Two hatches a year on a ship model, washed by waves, each need a raised seat round an oval deck opening of 474 × 240 mm in a 6 mm deck. From the opening's centre, the seat carries a lid of 510 × 276 mm and a sponge seal 10 mm wide with an outer oval of 468 × 234; two hinges are held to it by 2.9 mm screws at x = ±53 and ±77, y = -122. Latch pawls at x = ±120 swing out to y = 100 and must find an edge to pull against from below, level with the deck's top, while batteries and trays need a clear way of at least 430 × 200 mm.

ABS sheet does not swell when waves stand on it and takes thread-forming screws. Two rings a year are routed from 10 mm sheet; a moulding tool would never pay.

The outside matches the lid at 510 × 276 mm. The inside is 446 × 212, which leaves 1 mm of land inside the seal and makes the ring overhang the deck opening by 14 mm on the axes. The pawls pull under that lip.

Four 2.3 mm pilot holes from below take the deck screws and four from above take the hinges. All lie outside the seal and stop 8 mm deep in the 10 mm sheet. A deck screw hole drilled right through would lead water past the seal into the hull.

CAD program (FreeCAD, mm):

```python
"""Oval ring."""

import math
import FreeCAD as App
import Part
from FreeCAD import Vector

OVAL_A, HATCH_B = 255, 138
RING_T = 10
RING_W = 32
RING_PILOT = 8
HINGE_X = {OVAL_A: (-65, 65), HATCH_B: (-22, 22)}
BASE_SCREWS = [(-12, -122), (12, -122)]
PILOT = 2.3  # for thread-forming screws of 2.9
Z = Vector(0, 0, 1)


def drilled(start, way, d, depth):
    """A blind hole that ends in the drill's point."""
    bore = Part.makeCylinder(d / 2, depth, start, way)
    point = Part.makeCone(d / 2, 0, d / 2 / math.tan(math.radians(59)), start + way * depth, way)
    return bore.fuse(point)


def oval(a, b):
    return Part.Face(Part.Wire(Part.Ellipse(Vector(0, 0, 0), a, b).toShape()))


def ring_screws(a):
    return [(i * (a - 9) * math.cos(math.pi / 4), j * (HATCH_B - 9) * math.sin(math.pi / 4)) for i in (-1, 1) for j in (-1, 1)]


def base_screws(a):
    return [(h + x, y) for h in HINGE_X[a] for x, y in BASE_SCREWS]


a = OVAL_A

ring = oval(a, HATCH_B).extrude(Z * RING_T)
ring = ring.cut(oval(a - RING_W, HATCH_B - RING_W).extrude(Z * RING_T))
for x, y in ring_screws(a):
    ring = ring.cut(drilled(Vector(x, y, 0), Z, PILOT, RING_PILOT))
for x, y in base_screws(a):
    ring = ring.cut(drilled(Vector(x, y, RING_T), Z * -1, PILOT, RING_PILOT))

result = ring
Part.show(result)
```
